This is the piece that holds a toy building system together: it joins two beams face to face.

- The beams are 7.8 mm thick and lie 8 mm apart from middle to middle, so 0.2 mm stays open between them.
- Their holes are 4.9 mm, with a counterbore 6.2 mm wide and 0.8 mm deep at both ends.
- Nothing may stand out of the beams, as other pieces lie against them.
- It clicks in by hand, does not rattle, and comes out again with a straight pull, many times over.
- It works the same way round from either end.
- Shear between the beams reaches 9 N.
- Each vehicle has 36, so 2,160,000 are made a year.

Clicking in and pulling out both call for springs, so each end is a hollow shank split by a slit 1.2 mm wide and 6.6 mm long. Its halves measure 4.99 mm when free and press on the 4.9 mm hole, which stops rattle. Lips 5.5 mm across open in the far counterbore. Their backs slope at 35 degrees, so a pull folds them in again.

A collar 5.9 mm wide and 1.6 mm thick sits in the two counterbores that meet, and stops the pin half way. Near it the shank is not slit, so there it is oval and tight across one direction only. Overall length is 15.8 mm, so the ends lie flush with the beams' outer faces.

Acetal springs repeatedly and slides well. About 10 mm² of section takes the 9 N at 1 MPa. Two core pins form the 3.1 mm bore in the mould.

The model, in OpenSCAD:

```openscad
// Pin.

$fn = 96;

M = 8;                  // module: hole pitch of the usual pin-and-beam system
PLAY = 0.1;             // each face stands this far inside its module
BEAM_T = M - 2 * PLAY;
HOLE_D = 4.9;           // the system's pin hole
SINK = 0.8;
SEAT = BEAM_T / 2 - SINK;  // floor of the counterbore from the middle
CATCH = SEAT - 0.1;     // a pin's lip springs out this far from the middle of its hole
// the system's friction pin, 0.09 tight: round where it is slit, oval where it isn't, so that it can give
PIN_D = 4.8;
PIN_GRIP = 4.99;
PIN_BORE = 3.1;
// the lip's back is a ramp, so that a hand pulls the pin out; lip, collar and slit lie inside the holes
PIN_LIP_D = 5.5;
PIN_RAMP = 35;
PIN_COLLAR_D = 5.9;
PIN_SLIT = [1.2, 6.6];
eps = 0.01;

// A solid of revolution about z, from [radius, z] corners.
module turned(profile) {
    rotate_extrude() polygon(profile);
}

// A slot along x, length over its round ends.
module slot(length, width) {
    hull()
        for (side = [-1, 1])
            translate([side * (length - width) / 2, 0]) circle(d = width);
}

// Half a collar and a hollow shank up z. Each half has a crescent lip that just fills
// the hole when the half is bent in; both its flanks are ramps.
module pin_end(modules) {
    tip = modules * M - PLAY;
    crest = HOLE_D / 2;
    root = tip - PIN_SLIT[1];
    catch = (modules - 0.5) * M + CATCH;
    barb = PIN_LIP_D / 2 - crest;

    difference() {
        union() {
            cylinder(d = PIN_COLLAR_D, h = SINK);
            linear_extrude(root + 0.2) slot(PIN_GRIP - 0.02, PIN_D);
            turned([
                [0, root - 0.3],
                [PIN_D / 2 - 0.05, root - 0.3],
                [PIN_GRIP / 2, root + 0.1],
                [PIN_GRIP / 2, catch + 0.2],
                [crest - barb, tip - 0.2],
                [0, tip - 0.2]
            ]);
            for (side = [-1, 1])
                translate([side * barb, 0, 0])
                    turned([
                        [0, catch],
                        [crest - barb, catch],
                        [crest, catch + barb / tan(PIN_RAMP)],
                        [crest - barb - 0.05, tip],
                        [0, tip]
                    ]);
        }
        translate([0, 0, -eps]) cylinder(d = PIN_BORE, h = tip + 2 * eps);
        translate([0, 0, tip])
            rotate([90, 0, 0])
                linear_extrude(2 * M, center = true)
                    rotate(90) slot(2 * PIN_SLIT[1], PIN_SLIT[0]);
    }
}

modules = 1;

union() {
    pin_end(modules);
    rotate([180, 0, 0]) pin_end(1);
}
```
